When our 100 A switch opens, arcs burn at both ends of a moving copper bridge. They should be drawn away from the contacts and split. Design the plate for this; several stand behind one another at 2.2 mm pitch, and a year takes 400,000.

All sizes are from the middle of the bridge, z along it and x across. The pair of bridges moves square through the plates. It is 11.2 mm wide at its ends, z = 10.5, and widens to 16.1 at z = 6.7. The plastic carrier beside it reaches z = 6.7 and x = ±11.6.

The side walls are 28 mm apart and can have slotted ribs up to 2.2 mm high. At one end of the bridge a cam, 6 mm thick on the middle plane, turns as near as z = 16.0. One plate must suit both ends. The cabinet is dry.

Steel attracts an arc, and several plates in a row cut it into short arcs and cool them. Each plate is therefore mild steel, blanked flat from 0.8 mm strip and zinc plated. At 2.2 mm pitch that leaves 1.4 mm of air between neighbours.

The plate is a U that stands astride the bridges. Its notch is 17 mm wide at the mouth and narrows to 11.8 at z = 12.2, following the taper of the copper. That keeps steel close to the arc on three sides, yet leaves 1.7 mm at the bridges' ends and about 0.6 at their shoulders.

The legs start at z = 7.1, 0.4 mm clear of the carrier. The back edge at 15.7 stays 0.3 mm short of the cam. The width of 27.6 mm puts 2 mm of each side into the slotted ribs, so no fastener is needed. The plate is symmetrical left to right and can be turned round for the other end.

The part in build123d (millimetres):

```python
"""Arc plate, drawn flat: y here is the brief's z, and z here runs through the thickness, the way the bridges move."""

from build123d import *

ADD = Mode.ADD
PITCH = 32
WALL = 2
HALF = PITCH / 2
INNER = HALF - WALL
ARC_T, ARC_FROM, ARC_NOTCH, ARC_TO = 0.8, 7.1, 12.2, 15.7  # from the middle of the bridges


def outline(points, r=0, mode=ADD):
    with BuildSketch() as shape:
        area = sum(a[0] * b[1] - a[1] * b[0] for a, b in zip(points, points[1:] + points[:1]))
        Polygon(*(points if area > 0 else points[::-1]), align=None)
        if r:
            fillet(shape.vertices(), r)
    add(shape.sketch, mode=mode)


def and_left(points):
    return [(-u, v) for u, v in points[::-1]] + points


with BuildPart() as plate:
    with BuildSketch():
        outline(and_left([(5.9, ARC_NOTCH), (8.5, ARC_FROM), (INNER - 0.2, ARC_FROM), (INNER - 0.2, ARC_TO)]), 0.5)
    extrude(amount=ARC_T)

result = plate.part
```
